In each screw drive of a desktop robot, a pair of angular-contact bearings must be kept from leaving its housing toward the nut, against up to 600 N when the slide runs into its end buffer. With the screw's axis as datum, the outer rings are 22 mm across and stand 0.3 mm proud of the housing face, the turning inner ring is 14 mm across, and four M3 threads lie at ±10.5 mm both ways. A buffer begins 16 mm from the axis on one side, and beyond 14 mm from it moving screw heads come within 4 mm of the housing face; four drives a machine make 600 pieces a year.

The piece has to press on the outer ring only. A hole of 18.5 mm overlaps the ring by 1.75 mm all round and stays 2.25 mm clear of the turning inner ring.

Because the rings stand proud, a flat plate bears on them before it can touch the housing, so it needs no turned step. That makes it a plain laser-cut blank of 2.5 mm steel, tumbled and zinc plated.

A 30 mm square takes the four screws and leaves 1 mm to the buffer. With the 0.3 mm gap the plate stands 2.8 mm off the housing, which leaves 1.2 mm to the passing screw heads. At 600 N each M3 screw carries 150 N, and the screws stand under 5 mm outside the ring's pressure circle, so the plate bends little.

The part in CadQuery (millimetres):

```python
"""Bearing retainer. Clamps the outer rings of a bearing pair."""

import cadquery as cq

CLEARANCE = {3: 3.4, 4: 4.5, 5: 5.5, 6: 6.6, 8: 9.0}
LIP_D = 19
RETAINER, RETAINER_T, RETAINER_HOLES = 30, 2.5, 10.5

result = (
    cq.Workplane("XY")
    .rect(RETAINER, RETAINER)
    .extrude(RETAINER_T)
    .edges("|Z")
    .fillet(2)
    .faces(">Z")
    .workplane(origin=(0, 0, 0))
    .hole(LIP_D - 0.5)
    .faces(">Z")
    .workplane(origin=(0, 0, 0))
    .rarray(2 * RETAINER_HOLES, 2 * RETAINER_HOLES, 2, 2)
    .hole(CLEARANCE[3])
)
```
